Front door of a 600 mm square control cabinet, carrying the screen and switches. Places (x, y) are from its centre, seen from the front.

- Its front lies 22 mm ahead of the cabinet's face. The opening is 540 mm square, with a lip that presses into foam on the door's back.
- Touch panel, 4.5 kg: its body is 384 x 284 mm, centred at (-7, 54). Six M4 studs at x = -177, -7 and 163, y = -99 and 207.
- Five 22 mm control heads with anti-turn lugs, at (-105, -198), (-74, -198), (-35, -198), (-35, -243) and (147, -198).
- A snap-in rocker switch, 16 x 26 mm, at (-137, -198).
- Two quarter-turn latches with 20 mm flats, at (-243, ±216).
- Two hinge lugs are welded to its back, on pins at (289, ±210).
- Four M6 studs are welded there too: one for the door's earth lead at (235, -255), as the switch at (147, -198) is the 230 V isolator, and three for wire clamps and the check cord at (190, -122), (190, -198) and (150, -252).
- Must not rub on the cabinet or let switches turn.
- 20 a year, indoors.

A flat sheet with this much cut out would flex under the panel, so I fold all four edges back by 16 mm. They stiffen the door and hide its gasket, and they stop 6 mm short of the cabinet's face.

The sheet is 2 mm steel, since it carries 4.5 kg round a large window. At 596 mm square it stays 2 mm inside the cabinet's outline on every side.

Laser cutting makes the odd-shaped holes at no extra tooling. The window is 386 x 286 mm, 1 mm clear of the panel's body all round. The control heads get 22.5 mm holes with a 3.2 mm notch at the top, and the latches get holes with flats 20.1 mm apart, so neither can turn when someone twists them.

It is powder coated after welding, with the studs and the hinge lugs' bores masked: the earth lead needs bare metal, and the pins have only 0.1 mm of play.

CAD program (FreeCAD, mm):

```python
"""Door. z = 0 is its front, y is up. Notches and flats keep the switches and latches from turning."""

import math

import FreeCAD as App
import Part
from FreeCAD import Vector

CLEAR = {2.5: 2.7, 3: 3.4, 4: 4.5, 5: 5.5, 6: 6.6, 8: 9, 10: 11, 12: 13}
DOOR_T, BEND_R = 2, 1.5
DOOR = 596
DOOR_FLANGE = 16
PANEL_AT = (-7, 54)
PANEL_BODY = (384, 284)
PANEL_STUDS = [(x, y) for y in (-153, 153) for x in (-170, 0, 170)]
DEVICE_HOLE, BUTTON_ROW = 22.5, -198  # IEC 60947-5-1
NOTCH_W, NOTCH_ACROSS, LATCH_FLATS = 3.2, 24.3, 20.1  # key notch of IEC 60947-5-1, and the flats of a 22 mm latch
ROCKER_AT, ROCKER = (-137, BUTTON_ROW), (16, 26)
RED_AT, GREEN_AT, STOP_AT = (-105, BUTTON_ROW), (-74, BUTTON_ROW), (-35, BUTTON_ROW)
KEY_AT, ISOLATOR_AT = (-35, -243), (147, BUTTON_ROW)
LATCHES = [(-243, y) for y in (-216, 216)]


def block(width, height, depth, at=(0, 0)):
    """A box centred on this point, with its top on z = 0."""
    return Part.makeBox(width, height, depth, Vector(at[0] - width / 2, at[1] - height / 2, -depth))


def screw_hole(size, depth, at):
    return Part.makeCylinder(CLEAR[size] / 2, depth, Vector(at[0], at[1], -depth))


def arc(a, b, c):
    return Part.Arc(a, b, c).toShape()


def sheet_section(out, flange, y, thickness, radius=BEND_R):
    """The section of a bend and its flange, with the outer face of the flange on x = out."""
    zone = thickness + radius
    start, inner = out - zone, out - thickness
    diagonal = math.sqrt(0.5)

    def bend(r):
        return arc(
            Vector(start, y, r - zone),
            Vector(start + r * diagonal, y, r * diagonal - zone),
            Vector(start + r, y, -zone),
        )

    flat = Part.makePolygon([
        Vector(out, y, -zone),
        Vector(out, y, -flange),
        Vector(inner, y, -flange),
        Vector(inner, y, -zone),
    ])
    end = Part.makeLine(Vector(start, y, -thickness), Vector(start, y, 0))
    return Part.Face(Part.Wire([bend(zone)] + flat.Edges + [bend(radius), end]))


def tray(width, height, flange, sides, thickness):
    """A sheet with its outer face on z = 0 and flanges bent to -z on these sides (0 is +x, 90 is +y)."""
    zone = thickness + BEND_R
    sheet = block(width - 2 * zone, height - 2 * zone, thickness)
    flanges = []
    for angle in sides:
        out, along = (height, width) if angle % 180 else (width, height)
        half = along / 2 - zone - 0.2
        section = sheet_section(out / 2, flange, -half, thickness)
        flanges.append(section.extrude(Vector(0, 2 * half, 0)).rotated(Vector(0, 0, 0), Vector(0, 0, 1), angle))
    return sheet.multiFuse(flanges).removeSplitter()


NOTCH_TO = NOTCH_ACROSS - DEVICE_HOLE / 2


def device_cutout():
    r, x = DEVICE_HOLE / 2, NOTCH_W / 2
    y = math.sqrt(r**2 - x**2)
    notch = Part.makePolygon([Vector(-x, y, 0), Vector(-x, NOTCH_TO, 0), Vector(x, NOTCH_TO, 0), Vector(x, y, 0)])
    return Part.Face(Part.Wire([arc(Vector(x, y, 0), Vector(0, -r, 0), Vector(-x, y, 0))] + notch.Edges))


def flatted_round(d, flats):
    r, x = d / 2, flats / 2
    y = math.sqrt(r**2 - x**2)
    return Part.Face(Part.Wire([
        arc(Vector(x, y, 0), Vector(0, r, 0), Vector(-x, y, 0)),
        Part.makeLine(Vector(-x, y, 0), Vector(-x, -y, 0)),
        arc(Vector(-x, -y, 0), Vector(0, -r, 0), Vector(x, -y, 0)),
        Part.makeLine(Vector(x, -y, 0), Vector(x, y, 0)),
    ]))


door = tray(DOOR, DOOR, DOOR_FLANGE, (0, 90, 180, 270), DOOR_T)

cuts = [block(PANEL_BODY[0] + 2, PANEL_BODY[1] + 2, DOOR_T, PANEL_AT)]
for x, y in PANEL_STUDS:
    cuts.append(screw_hole(4, DOOR_T, (PANEL_AT[0] + x, PANEL_AT[1] + y)))

device = device_cutout().extrude(Vector(0, 0, -DOOR_T))
for x, y in (RED_AT, GREEN_AT, STOP_AT, KEY_AT, ISOLATOR_AT):
    cuts.append(device.translated(Vector(x, y, 0)))
latch = flatted_round(DEVICE_HOLE, LATCH_FLATS).extrude(Vector(0, 0, -DOOR_T))
for x, y in LATCHES:
    cuts.append(latch.translated(Vector(x, y, 0)))
cuts.append(block(ROCKER[0], ROCKER[1], DOOR_T, ROCKER_AT))

result = door.cut(cuts).removeSplitter()
Part.show(result)
```
